- Holds an anti-tip roller behind each chassis rail of a seated vehicle. Datum: the roller's axis, 85 mm above the floor.
- The rail is a 30 mm square steel tube. It ends 70 mm ahead of the datum, with its centreline 28 mm above it; its outer side face is free.
- The roller is 50 mm across and 24.5 mm wide. It turns on a sleeve, 12 mm outside and 25 mm long, held by an M8 bolt against the lug's outer face.
- If the loaded vehicle tips back, allow half its weight on one roller: 1,260 N upwards.
- Nothing but the roller may touch the floor.
- Yearly need: 120.

The roller sits behind and below the rail, so the lug is a flat cranked arm on the rail's side, laser-cut from 6 mm S235 and welded on.

At the rail's end the arm is about 37 mm deep. There 1,260 N × 70 mm is 88 N·m and gives 64 MPa. The roller also stands 15.5 mm to one side of the plate's middle, which twists the arm by 20 N·m; together they stay near 110 MPa.

The lug overlaps the rail by 90 mm and tapers forwards. Its upper edge lies 4 mm below the rail's top, which leaves a ledge for the weld.

The eye has a 13 mm radius round an 8.4 mm hole. That seats the 12 mm sleeve fully and keeps the lug well inside the roller's 25 mm radius, so the roller always touches first.

The part in CadQuery (millimetres):

```python
"""Roller lug, drawn flat. Its origin lies on the roller's axis, in the middle of the plate; x runs to the vehicle's rear, y up."""

import math
import cadquery as cq

SIDES = (1, -1)  # one sign for each tangent
BAR_Z = 113
RAIL_END_Y = 345
ROLLER_Y = 415
ROLLER_Z = 85
LUG_T = 6
WASHER = (8.4, 16, 1.6)


def rim(centre, r, angle):
    """The point of a circle at an angle in radians."""
    return (centre[0] + r * math.cos(angle), centre[1] + r * math.sin(angle))


def link(a, ra, b, rb):
    """Two circles and the tangents between them."""
    spread = math.acos((ra - rb) / math.dist(a, b))
    heading = math.atan2(b[1] - a[1], b[0] - a[0])
    up, down = (heading + s * spread for s in SIDES)
    return (
        cq.Workplane("XY")
        .moveTo(*rim(a, ra, down))
        .lineTo(*rim(b, rb, down))
        .threePointArc(rim(b, rb, heading), rim(b, rb, up))
        .lineTo(*rim(a, ra, up))
        .threePointArc(rim(a, ra, heading + math.pi), rim(a, ra, down))
        .close()
        .extrude(LUG_T / 2, both=True)
    )


knee = (RAIL_END_Y - 10 - ROLLER_Y, BAR_Z - 8 - ROLLER_Z)
lug = (
    link(knee, 19, (0, 0), 13)
    .union(link(knee, 19, (knee[0] - 70, BAR_Z - ROLLER_Z), 10))
    .faces(">Z")
    .workplane(origin=(0, 0, 0))
    .hole(WASHER[0])
)

result = lug
```
